- Hangs two spray nozzles and an obstacle radar under a rotor arm, in mist and downwash.
- The arm is a plain 55 mm tube. Datum: its axis, at the inner face of the motor pod. The tube is free only inboard of that face. Just outboard of it the pod reaches 29.5 mm below the axis.
- Nozzles: two M10 studs, 44 mm apart across the arm, 90 mm inboard and 261 mm below the datum. Their axes lean 6 degrees, tips inboard. Each weighs 40 g with its fittings.
- Radar: 90 g, two M4 threads 30 mm apart, 88 mm below the axis. It looks outward from an upright plane 17 mm outboard of the datum.
- A hose tee with a fir-tree peg for a 5 mm hole, facing inboard, about 140 mm below the axis.
- Landing shock 3 g. The stem must not need holes in the arm.
- 80 a year.

Nozzles, radar and hose tee all need exact places relative to one tube, so I make their carrier in one piece. PA12 powder printing gives the leaning stem, the flat tab and the clamp rings together, with no tool for only 80 a year.

Two split rings, 56 mm apart, hold the arm without drilling it. Each is 12 mm wide with a 55.2 mm bore and an M4 pinch bolt on top. Their spacing stops the stem from pitching. A 16 mm web joins them and runs out under the pod to a 6 mm tab for the radar.

The stem is 15.5 mm round and ends in a 12 mm thick foot with two 10.4 mm holes. At 3 g the nozzles pull with 2.4 N, which gives under 2 MPa in the stem. A small flat pad gives the hose tee a square seat on the round stem.

The model, in CadQuery:

```python
"""Side stem. Two rings on the arm carry a twin nozzle head and, on a tab, the obstacle radar.
The origin is on the arm's axis in the middle of the inboard ring, 67 mm inboard of the pod's inner face; x points outboard and z up."""

import cadquery as cq

TUBE_D = 55
SLIT_W = 2
RING_D, RING_W, RING_BORE, RING_SCREW_Z = 65, 12, TUBE_D + 0.2, 38
EYE_H = 12
EYE_D = 24
NOZZLE_STUD = 10
SPLITTER_Z = -140
STEM_RING_X = 56
STEM_EYE_Z = -262
TWIN_Y = 22
RADAR_X = 84
STEM_KNEE_Z, STEM_LEAN = -43, 6
RADAR_SCREWS = [(y, -88) for y in (-15, 15)]
CLEAR = {3: 3.4, 4: 4.5, 5: 5.5, 6: 6.6, 8: 9}

TEE_EAR_W = 16


def arm_ring(x):
    """The outside of a split ring round an arm tube."""
    ear = (
        cq.Workplane("XY", origin=(x, 0, 0))
        .box(RING_W, TEE_EAR_W, RING_SCREW_Z + 6, centered=(True, True, False))
        .edges("|Y and >Z")
        .fillet(4)
    )
    return cq.Workplane("YZ", origin=(x - RING_W / 2, 0, 0)).circle(RING_D / 2).extrude(RING_W).union(ear)


def arm_ring_bore(x):
    """The bore, slit and screw hole of a split ring, as a solid to cut away."""
    bore = cq.Workplane("YZ", origin=(x, 0, 0)).circle(RING_BORE / 2).extrude(RING_W, both=True)
    slit = cq.Workplane("XY", origin=(x, 0, 0)).box(2 * RING_W, SLIT_W, RING_D, centered=(True, True, False))
    screw = cq.Workplane("XZ", origin=(x, 0, RING_SCREW_Z)).circle(CLEAR[4] / 2).extrude(RING_D, both=True)
    return bore.union(slit).union(screw)


top, under, eye = -RING_D / 2 + 2, STEM_KNEE_Z, STEM_EYE_Z

# The web under the rings, with the tab for the radar
web = (
    cq.Workplane("XZ")
    .polyline([
        (-9, top), (RADAR_X - 20, top), (RADAR_X - 20, under + 7), (RADAR_X, under + 7),
        (RADAR_X, -80), (RADAR_X - 6, -80), (RADAR_X - 6, under - 4),
        (9, under), (4, -85), (-13, -85),
    ])
    .close()
    .extrude(8, both=True)
)
for x, z, r in [(RADAR_X, under + 7, 4), (RADAR_X - 6, under - 4, 8), (9, under, 16)]:
    web = web.edges(cq.selectors.NearestToPointSelector((x, 0, z))).fillet(r)

radar_plate = (
    cq.Workplane("XY", origin=(RADAR_X - 3, 0, -78))
    .box(6, 44, 44)
    .edges("|X")
    .fillet(5)
)
radar_holes = (
    cq.Workplane("YZ", origin=(RADAR_X - 6, 0, 0))
    .pushPoints(RADAR_SCREWS)
    .circle(CLEAR[4] / 2)
    .extrude(6)
)

# The stem is drawn upright and then leaned about the knee
stem = (
    cq.Workplane("XY", origin=(0, 0, eye))
    .slot2D(2 * TWIN_Y + EYE_D, EYE_D, 90)
    .pushPoints([(0, -TWIN_Y), (0, TWIN_Y)])
    .circle((NOZZLE_STUD + 0.4) / 2)
    .extrude(EYE_H)
    .union(cq.Workplane("XY", origin=(0, 0, eye)).circle(15.5 / 2).extrude(under - eye))
    .union(cq.Workplane("XY", origin=(-6, 0, SPLITTER_Z)).box(4, 10, 16))
    .cut(cq.Workplane("YZ", origin=(-8, 0, SPLITTER_Z)).circle(5 / 2).extrude(10))
    .rotate((0, 0, STEM_KNEE_Z), (0, 1, STEM_KNEE_Z), STEM_LEAN)
)

result = (
    web.union(arm_ring(0))
    .union(arm_ring(STEM_RING_X))
    .union(radar_plate)
    .union(stem)
    .cut(arm_ring_bore(0))
    .cut(arm_ring_bore(STEM_RING_X))
    .cut(radar_holes)
)
```
